Two of these plates stand back to back in the middle of a 60 mm omni wheel, and each holds one row of five rollers against a bolted cover; the two rows are 13.5 mm apart and turned 36° from each other. From the face toward the cover (z = 0), five M2 bolts come through at 24.5 mm radius, every 72° from 0°, with tips at z = 5.2; steel pins of 2 x 24 mm lie half in the plate, tangent at 23 mm radius between the bolts, with rollers 14 mm thick and 18.4 mm long, and the cover's 7 mm spigot enters 1.5 mm. The wheel bears 3.6 N and 0.06 N m indoors, is turned over during assembly, and takes 16,000 plates a year.

Both plates can be the same moulding. Each is an ABS star 6.75 mm thick, half the distance between the rows. On its back, a 2.6 mm peg stands at 9.3 mm radius and a 2.8 mm hole lies opposite. Turned back to back, each peg enters the other's hole and sets the rows 36° apart. Each plate has two clearance holes and two bosses, and two thread-forming screws go through the holes of one into the bosses of the other.

The rollers have a radius of 7 mm, so they stand 0.25 mm past the back, where the other plate's arms are. The arms therefore slope off toward a thin rim, which leaves about 0.6 mm.

The bolts need nuts that nobody can reach once the other row's rollers are in. Each nut is pressed from the back into a hexagon pocket, where three crush ribs, 3.7 mm across, grip it, so it stays when the wheel is turned over.

Windows of 18.8 mm give the rollers 0.4 mm of end play, and a bore of 7.3 mm takes the spigot.

The part in CadQuery (millimetres):

```python
"""Inner plate. Two of these stand back to back: the peg and the screw holes of one meet the peg hole and the bosses of the other."""

import cadquery as cq
from math import cos, hypot, radians, sin, tan

WHEEL_D = 60
DRAFT = 1
WALL = 1.8
RIB_T, RIB_H = 1, 2.8
ROOT_R = 0.4
ARMS = 5
ARM_STEP = 360 / ARMS
ROLLER_D = 14
PIN_R = (WHEEL_D - ROLLER_D) / 2
PIN_D, PIN_L = 2, 24
HALF_T = 6.75  # a quarter of the wheel's 27
RIM_R, RIM_T, RIM_EDGE_R = 29, 2.6, 1
SHOULDER_R, SHOULDER_BLEND_R = 19.5, 8
WINDOW_W, WINDOW_FLOOR_R, WINDOW_CORNER, WINDOW_EDGE_R = 18.8, 15.2, 16.8, 0.5
WINDOW_WALL, NECK_R, NECK_W, ROOM_R = 1.7, 18.5, 1.8, 20.5  # coring
ROOM_H = HALF_T - WALL
PIN_SEAT_D, PIN_SEAT_L = PIN_D + 0.15, PIN_L + 0.4
BOLT_R = 24.5
NUT_SEAT_Z = 2.2
M2_CLEAR = 2.4
NUT_POCKET_AF, NUT_LEAD_IN = 4.1, 15  # an ISO 4032 M2 nut can't turn in it; above the nut the pocket opens out at this angle
NUT_GRIP_AF = 3.7  # between the crush ribs that keep the nut, 3.82 to 4 across its flats, in its pocket any way up
CRUSH_RIB_R, CRUSH_RAMP, CRUSH_RAMP_ANGLE = 0.4, 0.5, 20
SPIGOT_D = 7
SPIGOT_PLAY = 0.3
SOCKET_D = 10
LEAD_IN = 0.3
BOSS_D, BOSS_GAP, PILOT_D, TAPPING_CLEAR = 4.6, 0.3, 1.75, 2.6  # for 2.2 mm pointed screws
JOIN_R, JOIN_ANGLE = 9.3, 50
PEG_D, PEG_L, PEG_PLAY = 2.6, 1.6, 0.2  # set the two rows half a roller apart
WHEEL_NUT = (2, 4, 1.6)  # ISO 4032, for the cover bolts: thread, width across flats, height


def polar(radius, angle):
    return radius * cos(radians(angle)), radius * sin(radians(angle))


def turned(x, y, angle):
    c, s = polar(1, angle)
    return x * c - y * s, x * s + y * c


def around(tool, radius=0, start_angle=0):
    """One copy of a tool for each arm."""
    shape = tool.val()
    return cq.Workplane("XY").polarArray(radius, start_angle, 360, ARMS).eachpoint(lambda loc: shape.moved(loc))


def facing_down(z, angle=0):
    """A workplane at height z that looks down, with its x axis at an angle."""
    return cq.Workplane(cq.Plane((0, 0, z), (*polar(1, angle), 0), (0, 0, -1)))


JOIN_HOLES = [polar(JOIN_R, JOIN_ANGLE), polar(-JOIN_R, JOIN_ANGLE)]
JOIN_PILOTS = [(-x, y) for x, y in JOIN_HOLES]


def roller_windows():
    """Five windows with straight ends, and floors that follow the barrels."""
    half, high = WINDOW_W / 2, HALF_T + 1
    flare = high * tan(radians(DRAFT))
    sagitta = WINDOW_CORNER - WINDOW_FLOOR_R
    floor_r = (half**2 + sagitta**2) / (2 * sagitta)
    barrel = cq.Solid.makeCone(floor_r, floor_r + flare, high, cq.Vector(WINDOW_FLOOR_R + floor_r, 0, 0))
    window = (
        cq.Workplane("YZ")
        .polyline([(-half, 0), (half, 0), (half + flare, high), (-half - flare, high)])
        .close()
        .extrude(WHEEL_D)
        .intersect(cq.Workplane(obj=barrel))
    )
    return around(window, start_angle=ARM_STEP / 2)


def star_room():
    """The coring of a plate or cover, which leaves even walls and runs into the neck of each arm."""
    side = NECK_W / 2
    outline = cq.Sketch()
    for k in range(ARMS):
        angle, next_angle = k * ARM_STEP, (k + 1) * ARM_STEP
        tip, root = turned(ROOM_R, side, angle), turned(NECK_R, side, angle)
        next_root, next_tip = turned(NECK_R, -side, next_angle), turned(ROOM_R, -side, next_angle)
        outline = (
            outline.segment(turned(ROOM_R, -side, angle), tip)
            .segment(tip, root)
            .arc(root, polar(WINDOW_FLOOR_R - WINDOW_WALL, angle + ARM_STEP / 2), next_root)
            .segment(next_root, next_tip)
        )
    outline = outline.assemble().vertices().fillet(NECK_W / 3).reset()
    return cq.Workplane("XY").placeSketch(outline).extrude(ROOM_H, taper=DRAFT)


def pin_seats():
    seat = cq.Workplane("XZ", origin=(PIN_R, 0, 0)).circle(PIN_SEAT_D / 2).extrude(PIN_SEAT_L / 2, both=True)
    return around(seat, start_angle=ARM_STEP / 2)


def star():
    """What plates and covers share. The face that closes on the pins lies on z = 0, and an arm points to +x."""
    rim = (RIM_R - RIM_T * tan(radians(3 * DRAFT)), RIM_T)
    shoulder = (SHOULDER_R, HALF_T)
    profile = (
        cq.Sketch()
        .polygon([(0, 0), (RIM_R, 0), rim, shoulder, (0, HALF_T), (0, 0)])
        .vertices(cq.NearestToPointSelector(shoulder))
        .fillet(SHOULDER_BLEND_R)
        .reset()
        .vertices(cq.NearestToPointSelector(rim))
        .fillet(RIM_EDGE_R)
        .reset()
    )
    return (
        cq.Workplane("XZ")
        .placeSketch(profile)
        .revolve(360, (0, 0, 0), (0, 1, 0))
        .cut(roller_windows())
        .edges()
        .filter(lambda e: e.Center().z > ROOM_H and hypot(e.Center().x, e.Center().y) < WINDOW_CORNER)
        .fillet(WINDOW_EDGE_R)
        .cut(star_room())
        .cut(pin_seats())
        .cut(cq.Workplane("XY").polarArray(BOLT_R, 0, 360, ARMS).circle(M2_CLEAR / 2).extrude(HALF_T))
    )


def ribs(angle, reach):
    """Ribs that run out from the middle, under the face."""
    return (
        facing_down(ROOM_H, angle)
        .rect(2 * reach, RIB_T + 2 * RIB_H * tan(radians(DRAFT)))
        .extrude(RIB_H, taper=DRAFT)
    )


def boss(diameter, x=0, y=0, end=BOSS_GAP):
    """A boss that hangs from the face down to z = end, where it has that diameter."""
    high = ROOM_H - end
    post = cq.Solid.makeCone(diameter / 2, diameter / 2 + high * tan(radians(DRAFT)), high, cq.Vector(x, y, end))
    return cq.Workplane(obj=post)


def roots(part):
    """The edges where walls, ribs and bosses meet the back of the face."""
    return part.faces("|Z").filter(lambda f: abs(f.Center().z - ROOM_H) < 0.1).edges()


def crush_ribs(count, length, start_angle=0):
    """Vee ribs that stand on z = 0 about a nut's flats, each with a ramp at its top."""

    def sections(z):
        return (
            cq.Workplane("XY", origin=(0, 0, z))
            .polarArray(NUT_GRIP_AF / 2 + CRUSH_RIB_R, start_angle, 360, count)
            .polygon(4, 2 * CRUSH_RIB_R)
        )

    ramps = sections(length - CRUSH_RAMP).extrude(CRUSH_RAMP, taper=CRUSH_RAMP_ANGLE)
    return sections(0).extrude(length - CRUSH_RAMP).union(ramps)


def hexagon(z, flat_r):
    """A hexagon at height z that looks down, with a flat towards +x."""
    corners = [polar(flat_r / cos(radians(30)), 30 + 60 * k) for k in range(6)]
    return facing_down(z).polyline(corners).close()


def nut_pocket():
    """A cover nut's pocket, its floor on z = 0."""
    high, depth = WHEEL_NUT[2], HALF_T - NUT_SEAT_Z
    waist = NUT_POCKET_AF / 2 + high * tan(radians(DRAFT))
    mouth = waist + (depth - high) * tan(radians(NUT_LEAD_IN))
    return (
        hexagon(high, waist)
        .extrude(high, taper=DRAFT)
        .union(hexagon(depth, mouth).extrude(depth - high, taper=NUT_LEAD_IN))
        .cut(crush_ribs(3, high, 60))
    )


bore = (SPIGOT_D + SPIGOT_PLAY) / 2

plate = star().union(boss(SOCKET_D)).union(ribs(-JOIN_ANGLE, JOIN_R))
for x, y in JOIN_PILOTS:
    plate = plate.union(boss(BOSS_D, x, y))
plate = roots(plate).fillet(ROOT_R)

peg = (
    cq.Workplane("XY", origin=(JOIN_R, 0, HALF_T))
    .circle(PEG_D / 2)
    .extrude(PEG_L)
    .faces(">Z")
    .edges()
    .chamfer(LEAD_IN)
)
socket_bore = (
    cq.Workplane("XZ")
    .polyline(
        [
            (0, 0),
            (bore + LEAD_IN + BOSS_GAP, 0),
            (bore, BOSS_GAP + LEAD_IN),
            (bore - HALF_T * tan(radians(DRAFT)), HALF_T),
            (0, HALF_T),
        ]
    )
    .close()
    .revolve(360, (0, 0, 0), (0, 1, 0))
)
plate = (
    plate.union(peg)
    .cut(socket_bore)
    .cut(cq.Workplane("XY").pushPoints(JOIN_PILOTS).circle(PILOT_D / 2).extrude(HALF_T))
    .cut(cq.Workplane("XY").pushPoints(JOIN_HOLES).circle(TAPPING_CLEAR / 2).extrude(HALF_T))
    .cut(cq.Workplane("XY").center(-JOIN_R, 0).circle((PEG_D + PEG_PLAY) / 2).extrude(HALF_T))
    .cut(around(nut_pocket().translate((0, 0, NUT_SEAT_Z)), BOLT_R))
)

result = plate
```
